This fork carries a 59 g camera head and lets it tilt, while a motor behind rolls the fork. Take the crossing of both axes as origin, x forward along roll and y along tilt. The roll motor, 18 mm wide and hollow, meets the fork at x = -29.9 with a 4 mm spigot and three M1.6 screws on a 5.5 mm radius, at 0° and ±130°. The tilt motor, 17 mm wide with a 2.3 mm lug, fills y = 18.4 to 22.7 on the left; a 4 x 9 x 4 mm bearing fills 18 to 22 on the right. The turning head sweeps 25.6 mm from the tilt axis, and its collars reach y = ±16.85. Two 1 mm cable looms, side by side, run from the hollow roll shaft to the right-hand bearing, and motor wires to the left. Torques reach 0.01 N m at most, so what counts is that the axes lie true. Production is 300,000 a year.

The loads are tiny; stiffness and true seats decide. Aluminium A380, die-cast, gives thin stiff arms at this volume, and slides form its inside and its back. The tilt motor's and bearing's seats are machined afterwards, because a casting cannot hold the bearing's light press fit.

The back wall stands 27.3 mm behind the tilt axis, 1.7 mm clear of the sweeping head, and is 2.6 mm thick up to the motor. Wells for the screw heads leave 1.2 mm under them. The uneven screw pattern and a notch for the tilt motor's lug let each motor in one way only.

The arms pass the head's collars with 0.2 to 0.4 mm to spare and end in round pods, 20.6 mm wide, just enough to surround the 17 mm motor. Between back and pods the arms are only about 11 to 12 mm high, which saves mass on the roll axis. A groove, 2.4 mm wide and 1 mm deep, runs round the inside and keeps the looms out of the head's way. At that depth alone it would leave a skin of only 0.1 to 0.3 mm behind the tilt motor's seat, and a notch just deep enough for the lug would leave one of 0.2 mm: too thin to cast or turn cleanly, and a flake could get into the motor. So both are open right through. From x = -9 forward the left groove is sunk to y = 18.9 to 19.1, at least 0.5 mm past the seat's shoulder, so that the stock for turning leaves no skin in the casting either; the notch runs through into the head's room. The motor still rests on over four fifths of its shoulder.

The model, in CadQuery:

```python
"""Yoke."""

import math
import cadquery as cq

DRAFT = 0.6
CLEAR = 1.9
HEAD_ROOM = 3.5
PRESS, BOND = 0.01, 0.03  # interference of the bearing in its seat, play of the roll motor's spigot in its hole
IDLER_BEARING = (4, 9, 4)
RING_D = 20.4
RING_Y = (17.2, 23.6)
RING_BORE = 17
SWING = 27.3
GIMBAL_SCREW_R = 5.5
LINK_T = 2.6
LINK_WEB = 1.2
LOOM_WAY = (2.4, 1)
GIMBAL_SCREW_TURN = 130
SPIGOT = (4, 1.2)
TILT_LUG = (2.4, 0.9)
TILT_MOTOR_Y = (18.4, 22.7)
IDLER_Y = (18, 22)
YOKE_HOLE = (-6.9, 0, 3)
ROLL_X = -SWING - LINK_T


def both_sides(half):
    """A plan that is the same on the left and on the right."""
    return [*half, *((x, -y) for x, y in half[::-1])]


def upright(points, height):
    """A plan drawn to the same height above and below XY."""
    return cq.Workplane("XY").polyline(points).close().extrude(height, both=True)


def turned(profile):
    """A half section (radius, y) revolved about Y."""
    return cq.Workplane("XY").polyline(profile).close().revolve(360, (0, 0, 0), (0, 1, 0))


def gimbal_screws():
    """The screws' places (y, z) on the roll motor's pad."""
    turns = [math.radians(turn) for turn in (0, GIMBAL_SCREW_TURN, -GIMBAL_SCREW_TURN)]
    return [(GIMBAL_SCREW_R * math.sin(turn), GIMBAL_SCREW_R * math.cos(turn)) for turn in turns]


def yoke_inside(by=0.0):
    """The room that the camera swings in, in plan."""
    return both_sides([(-SWING - by, 10.5 + by / 2), (-24 - by / 2, 15 + by * 0.8), (-19, RING_Y[0] - 0.25 + by), (14, RING_Y[0] + 0.15 + by)])


def loom_way():
    """The height of the cables' groove, which widens forward by the draft."""
    back = LOOM_WAY[0] / 2
    front = back + 44 * math.tan(math.radians(DRAFT))
    return cq.Workplane("XZ").polyline([(-30, -back), (14, -front), (14, front), (-30, back)]).close().extrude(25, both=True)


def tilt_groove():
    """From the tilt motor's seat forward the left groove is deeper than the seat's shoulder, so that no thin skin is left between them."""
    x, y = -RING_BORE / 2 - 0.5, TILT_MOTOR_Y[0] + 0.5
    return upright([(x, 16), (14, 16), (14, y + 0.25), (x, y)], 3).intersect(loom_way())


def yoke_casting():
    plan, r = both_sides([(ROLL_X, 11.7), (-26, 17.3), (-19.6, 19.8), (0, 20.6)]), RING_D / 2 + 0.1
    side = [(-35, -r), (-27, -r), (-19, -6), (1, -7), (1, 7), (-19, 6), (-27, r), (-35, r)]
    hub = cq.Workplane("XZ").workplane(offset=RING_Y[0] - 1).circle(r).extrude(RING_Y[1] - RING_Y[0] + 1, taper=1)
    half = (
        cq.Workplane("XZ").polyline(side).close().extrude(25, taper=1.5)
        .intersect(upright(plan, 11))
        .union(hub)
        # the camera's room, and the groove for the cables
        .cut(upright(yoke_inside(), 30))
        .cut(upright(yoke_inside(LOOM_WAY[1]), 3).intersect(loom_way()))
    )
    # room for the screws' heads behind the roll motor
    wells = (
        cq.Workplane("YZ", origin=(ROLL_X + LINK_WEB, 0, 0))
        .pushPoints(gimbal_screws())
        .circle(HEAD_ROOM / 2)
        .extrude(LINK_T + 0.5 - LINK_WEB, taper=-4)
    )
    return half.mirror("XZ", union=True).cut(tilt_groove()).cut(wells)


def yoke_bores():
    """On the left the tilt motor's seat, with a notch right through for its lug; on the right the idler bearing's seat, a recess for the wires and their hole."""
    d, (low, top), mouth = RING_BORE / 2, IDLER_Y, RING_Y[1]
    left = turned([(0, 15), (7.3, 15), (7.3, TILT_MOTOR_Y[0]), (d, TILT_MOTOR_Y[0]), (d, mouth + 1), (0, mouth + 1)])
    seat = (IDLER_BEARING[1] - PRESS) / 2
    right = turned([(0, -15), (3.6, -15), (3.6, -low), (seat, -low), (seat, -top), (d, -top), (d, -mouth - 1), (0, -mouth - 1)])
    notch = (
        cq.Workplane("ZX", origin=(0, TILT_MOTOR_Y[0] - TILT_LUG[1] - 1, 0))
        .center(d - 1.35, 0)
        .rect(2, TILT_LUG[0])
        .extrude(TILT_LUG[1] + 2)
    )
    x, z, hole_d = YOKE_HOLE
    wire_hole = cq.Workplane("ZX", origin=(x, -top - 0.5, z)).circle(hole_d / 2).extrude(top + 0.5 - 16, taper=1)
    return [left, right, notch, wire_hole]


def make_yoke():
    yoke = yoke_casting()
    for bore in yoke_bores():
        yoke = yoke.cut(bore)
    # for the motor's spigot, and for its screws
    pad = cq.Workplane("YZ", origin=(ROLL_X, 0, 0))
    spigot = pad.circle((SPIGOT[0] + BOND) / 2).extrude(LINK_T + 0.5)
    screws = pad.pushPoints(gimbal_screws()).circle(CLEAR / 2).extrude(LINK_T)
    return yoke.cut(spigot).cut(screws)


result = make_yoke()
```
